One joint of a walking robot pushes and pulls on the side of a link's end plate. The part carries that force down to the link's main plate. It stands flat against the link's side.

Positions are from the main plate's outer face (y = 0) and the centre of that plate's side tab (x = 0, along the link):

- main plate's tab: 6 mm along x, y = 0 to 1.5
- cross rib's tab: 1.5 mm along x, centred at x = 0, y = 6 to 10
- brace's tab: 4 mm along x, 1.5 mm high, centred at (46.4, 38)
- end plate's tab: 1.9 mm along x, 6 mm high, centred at (51.9, 38)
- next module's face: x = 56, not to be touched

All tabs are 1.5 mm long, square to the part, and are soldered. The load is 132 N along x at the end plate's tab, in both directions, from 10 N m at the joint. Indoor use. Yearly need: 20.

Pull is the harder case for a soldered joint, so the end plate's tab goes through a closed mortise and the metal holds it. The strip beyond the mortise is 1.5 mm wide; as an evenly loaded simple beam it bends at about 180 MPa under 132 N, below the 240 MPa yield of 6061-T6. The part ends at x = 54.4, leaving 1.6 mm to the next module.

A straight bar, 4 mm wide, joins head and foot at 35°. It carries 132/cos 35° = 161 N, which is 26 MPa, and buckles at about 276 N over its 54 mm.

The foot widens to 14 mm at the plate. It straddles the plate's tab with an open notch and takes the rib's tab in a closed mortise above, which keeps the foot from lifting. All openings have 0.2 mm play for solder, the open notch along x only. It is laser-cut from 1.52 mm sheet, tumbled and tinned.

The model, in OpenSCAD:

```openscad
// Wedge stay. Takes the joint's torque from the end plate's side tab down to the main plate, whose own tab sits in an open notch; the other tabs sit in closed mortises.
// x runs along the link, with the centre of the main plate's tab at x = 88 (SPINE_NODE); y runs from the main plate's outer face toward the end plate's tab.

$fn = 96;

CELL = 76;
HALF = CELL / 2;
SHEET = 1.52;
PLATE = 1.9;
BOARD = 1.6;
TAB = 6;
TAB_PLAY = 0.2;
LUG = 1.6;
SPACER_BAR = 4;
LINK = 182;
BOX_END = LINK - HALF - 2 * BOARD;  // each link ends in a pair of attachment boards
WEDGE_END = BOX_END - PLATE;  // inner face of the end plate
SPINE_NODE = 88;
STRUT_TAB = 4;
STRUT_POST = 9;
RIB_LOW = 6;
RIB_TAB = 4;

// A strut with round ends from a to b.
module bar(a, b, width) {
    hull()
        for (p = [a, b])
            translate(p) circle(d = width);
}

head = WEDGE_END - STRUT_POST;
end = BOX_END + LUG;

linear_extrude(SHEET)
    difference() {
        union() {
            bar([SPINE_NODE + 4, 4], [WEDGE_END - 3, HALF - 3], SPACER_BAR);
            polygon([[SPINE_NODE - 7, 0], [SPINE_NODE + 7, 0], [SPINE_NODE + 14, 11],
                     [SPINE_NODE + 3, 12.5], [SPINE_NODE - 3, 12.5]]);
            polygon([[head, HALF - 7], [WEDGE_END - 5, HALF - 7], [end, HALF - 5],
                     [end, HALF + 5], [WEDGE_END - 3, HALF + 5], [head, HALF + 3]]);
        }
        for (cut = [
            [[SPINE_NODE, 0], [TAB + TAB_PLAY, 2 * SHEET]],
            [[SPINE_NODE, RIB_LOW + RIB_TAB / 2], [SHEET + TAB_PLAY, RIB_TAB + TAB_PLAY]],
            [[WEDGE_END - STRUT_POST / 2, HALF], [STRUT_TAB + TAB_PLAY, SHEET + TAB_PLAY]],
            [[WEDGE_END + PLATE / 2, HALF], [PLATE + TAB_PLAY, TAB + TAB_PLAY]]
        ])
            translate(cut[0]) square(cut[1], center = true);
    }
```
